- Fixed axle of a small flanged wheel that steers a rail cart's bogie, held in a fork.
- Datum: middle of the wheel's bearing pair; plus is outward.
- Bearings: bore 30 mm, from -30.2 to +30.2. The inner rings stand still and must be clamped.
- A spacer fills the room from -30.2 to the inner leg.
- Inner fork leg: from -48 to -60, bore 30.02 mm.
- Outer fork leg: from +48 to +60, bore 40 mm.
- Access is from outside only for drawing the pin; a washer 3 mm thick and an M20 lock nut, 24 mm high, go on the inside.
- Load: 830 N m tilting the wheel sideways, with 3.0 kN upward.
- Dust and scale.
- 480 a year.

The tilting moment sets the size. The legs' middles are 108 mm apart, so the harder loaded one takes 830 / 0.108 + 1,500 = 9.2 kN. At a bearing's middle, 39 mm from the leg's, that bends the pin with 358 N m: 135 MPa on 30 mm. C45 carries this without heat treatment.

The pin is drawn outward, so its diameters fall towards the inside: 40, 30, then M20. The step from 39.94 to 29.98 mm lies at +30.2. There it presses on the outer bearing's inner ring, and the nut clamps rings and spacer against the inner leg.

The 30 mm part stops at -57, inside the leg, so the washer bears on the leg and never on the pin. A 16.4 mm relief lets the thread run out. The thread ends at -95, 5 mm past the nut when that sits on a 6 mm washer.

The 3 mm washer is too weak for this place. The nut's face is about 28 mm across and the leg's bore 30 mm, so the washer alone bridges the gap, and it dishes into the bore at roughly 20 kN, where an M20 nut is tightened to 40 kN or more. The fork's designer is asked for a hardened washer in its place, 50 mm across and 6 mm thick, with a 21 mm bore. The pin's length allows for it.

Outside, a head 90 mm across covers the leg's bore. All of it is turned from bar. If the pin were round all over, nothing would hold it while the lock nut is turned, and it would spin along. So the 60 mm boss on the head has two milled flats, 50 mm across and 8 mm high, for a spanner.

The model, in CadQuery:

```python
"""Guide pin."""

import math
import cadquery as cq

SLIP = 0.06
BEARING_FIT = 0.02
CENTRE_DEPTH = 5
GUIDE_BEARING = (30, 72, 30.2)
FORK_IN = 48
FORK_T = 12
FORK_OUT = FORK_IN + FORK_T
PIN_HEAD, PIN_SHOULDER = 90, 40
PIN_FLATS = 50  # across the boss on the head, for a spanner
PIN_THREAD = 20
PIN_RELIEF = 16.4
PIN_END = -95  # 5 past the lock nut, on a washer 6 thick


def broken(*corners):
    """A half section as (radius, z) points; a third number chamfers that corner."""
    points = []
    for before, here, after in zip(corners[-1:] + corners, corners, corners[1:] + corners):
        for other in (before, after) if len(here) == 3 else ():
            share = here[2] / math.dist(here[:2], other[:2])
            points.append((here[0] + (other[0] - here[0]) * share, here[1] + (other[1] - here[1]) * share))
        points += [here] if len(here) == 2 else []
    return points


def centre_hole(z, inward):
    """The end of a shaft that is held between centres, from its axis outward."""
    return [(0, z + inward * CENTRE_DEPTH), (CENTRE_DEPTH * math.tan(math.radians(30)), z)]


GUIDE_SEAT = GUIDE_BEARING[2]
GUIDE_PIN = broken(*centre_hole(PIN_END, 1), (PIN_THREAD / 2, PIN_END, 1.8), (PIN_THREAD / 2, -FORK_OUT - 2), (PIN_RELIEF / 2, -FORK_OUT - 2), (PIN_RELIEF / 2, 3 - FORK_OUT),
                   ((GUIDE_BEARING[0] - BEARING_FIT) / 2, 3 - FORK_OUT, 1), ((GUIDE_BEARING[0] - BEARING_FIT) / 2, GUIDE_SEAT), ((PIN_SHOULDER - SLIP) / 2, GUIDE_SEAT, 0.5), ((PIN_SHOULDER - SLIP) / 2, FORK_OUT),
                   (PIN_HEAD / 2, FORK_OUT), (PIN_HEAD / 2, FORK_OUT + 10, 2), (PIN_HEAD / 2 - 15, FORK_OUT + 10), (PIN_HEAD / 2 - 15, FORK_OUT + 18, 2), (0, FORK_OUT + 18))

piece = cq.Workplane("XZ").polyline(GUIDE_PIN).close().revolve(360, (0, 0, 0), (0, 1, 0))

# the flats hold the pin while its nut is turned
flats = (
    cq.Workplane("XY", origin=(0, 0, FORK_OUT + 10))
    .rarray(1, PIN_FLATS + PIN_HEAD, 1, 2)
    .rect(PIN_HEAD, PIN_HEAD)
    .extrude(10)
)

result = piece.cut(flats)
```
